Near the foot of each splayed drone leg a horizontal skid tube joins on, and we need the threaded half of the two-part joint that holds them together, with up to 100 N along the skid in a 2 g landing and knocks from stones. The leg and the skid are 18 mm carbon tubes whose axes meet at 63.9°, measured from the leg's upper part; the leg runs on downward into a rubber foot whose top is 17.5 mm below the crossing, and the skid's end stands 16 mm from the leg's axis. The other half takes M3 screws through 4.7 mm of flange at 15.5 mm behind the leg's axis and 16.5 mm in front of it, each 9 mm below the crossing, at 40 mm above it behind and 38 mm above it in front, and at 55 mm along the skid, 15.5 mm to each side; 240 a year.

The foot leaves only 17.5 mm below the crossing, so the grip on the leg is lopsided: 17 mm down and 48 mm up. The skid is held from its end at 16 mm out to 62 mm.

The flange fills the corners between leg and skid, above and below, as a solid web. A stone that strikes the skid tries to change the angle between the tubes, and the web resists that directly. It also gives room for the two screws in front of the leg, so that the leg is squeezed from both sides.

It is milled from 6061, with 2 mm of wall over the leg and 1.5 mm over the skid. The six M3 threads run through the 4.7 mm flange, which saves loose nuts close to the ground. The face stops 0.3 mm short of the tubes' centre plane, so the screws clamp carbon and not metal on metal. Anodising protects it in wet grass.

The part in FreeCAD (millimetres):

```python
"""Corner back."""

import math
import FreeCAD as App
import Part
from FreeCAD import Vector

PINCH = 0.3  # each half of a split clamp stops this short of the tube's axis
LEG_ANGLES, LEG_SPLAY = (56, 124, 236, 304), 32
LEG_D = 18
SHELL_R, BRANCH_R, SHELL_FLANGE, SHELL_SCREW, SHELL_EDGE = 11, 10.5, 5, 15.5, 20
SHELL_LUG_L, SHELL_CORNER_R, SHELL_ROOT_R, SHELL_TIP_SCREW = 16, 4, 3.2, 7
CORNER_SPAN, CORNER_BRANCH, CORNER_SCREWS = (-17, 48), 62, [(16.5, 8), (16.5, -10)]  # two screws beside the branch, from the span's ends


def turn(point, degrees):
    c, s = math.cos(math.radians(degrees)), math.sin(math.radians(degrees))
    return (point[0] * c - point[1] * s, point[0] * s + point[1] * c)


def outline(points, z):
    """A flat outline through (x, y) or (x, y, corner radius)."""
    corners = []
    for before, (x, y, *radius), after in zip([points[-1], *points], points, [*points[1:], points[0]]):
        corner = Vector(x, y, z)
        if not radius:
            corners.append((corner, corner, corner))
            continue
        back, on = (Vector(p[0] - x, p[1] - y, 0).normalize() for p in (before, after))
        half_angle = back.getAngle(on) / 2
        setback = radius[0] / math.tan(half_angle)
        middle = (back + on).normalize() * (radius[0] / math.sin(half_angle) - radius[0])
        corners.append((corner + back * setback, corner + middle, corner + on * setback))
    edges = []
    for (start, middle, end), following in zip(corners, [*corners[1:], corners[0]]):
        if not start.isEqual(end, 1e-6):
            edges.append(Part.Arc(start, middle, end).toShape())
        if not end.isEqual(following[0], 1e-6):
            edges.append(Part.LineSegment(end, following[0]).toShape())
    return Part.Face(Part.Wire(edges))


def rod(d, start, end, direction):
    """A rod through the origin's axis along a direction, from start to end."""
    return Part.makeCylinder(d / 2, end - start, direction * start, direction)


LEG_UP = Vector(*turn((-math.sin(math.radians(LEG_SPLAY)), 0), LEG_ANGLES[0]), math.cos(math.radians(LEG_SPLAY)))
CORNER_ANGLE = math.degrees(math.acos(-LEG_UP.y))  # from the leg to the skid


def branch(angle, along, across):
    """A place beside the skid that leaves the leg (y) at this angle."""
    return turn((along, across), 90 - angle)


angle, (low, high), length = CORNER_ANGLE, CORNER_SPAN, CORNER_BRANCH
lug, r, root = SHELL_LUG_L, SHELL_CORNER_R, SHELL_ROOT_R
tip = [(*branch(angle, length, -SHELL_EDGE), r), (*branch(angle, length, SHELL_EDGE), r)]
lugs = [(-SHELL_EDGE, high, r), (-SHELL_EDGE, high - lug, r), (-SHELL_R, high - lug, root), (-SHELL_R, low + lug, root), (-SHELL_EDGE, low + lug, r), (-SHELL_EDGE, low, r)]
flange = [(SHELL_EDGE, low, 6), *tip, (SHELL_R, high), *lugs]
screws = [(-SHELL_SCREW, high - lug / 2), (-SHELL_SCREW, low + lug / 2), *(branch(angle, length - SHELL_TIP_SCREW, s) for s in (-SHELL_SCREW, SHELL_SCREW))]
screws += [(x, y + end) for (x, y), end in zip(CORNER_SCREWS, (low, high))]

leg_axis = Vector(0, 1, 0)
along = Vector(*branch(angle, 1, 0), 0)

half = outline(flange, -SHELL_FLANGE).extrude(Vector(0, 0, SHELL_FLANGE - PINCH))
rods = rod(2 * SHELL_R, low, high, leg_axis).fuse(rod(2 * BRANCH_R, 0, length, along))
half = half.fuse(rods)
half = half.cut(Part.makeBox(200, 200, 50, Vector(-100, -100, -PINCH))).removeSplitter()
half = half.cut(rod(LEG_D, low - 1, high + 1, leg_axis))
half = half.cut(rod(LEG_D, 0, length + 1, along))
for x, y in screws:
    half = half.cut(Part.makeCylinder(3 / 2, 2 * SHELL_FLANGE, Vector(x, y, -SHELL_FLANGE)))

result = half.removeSplitter()
Part.show(result)
```
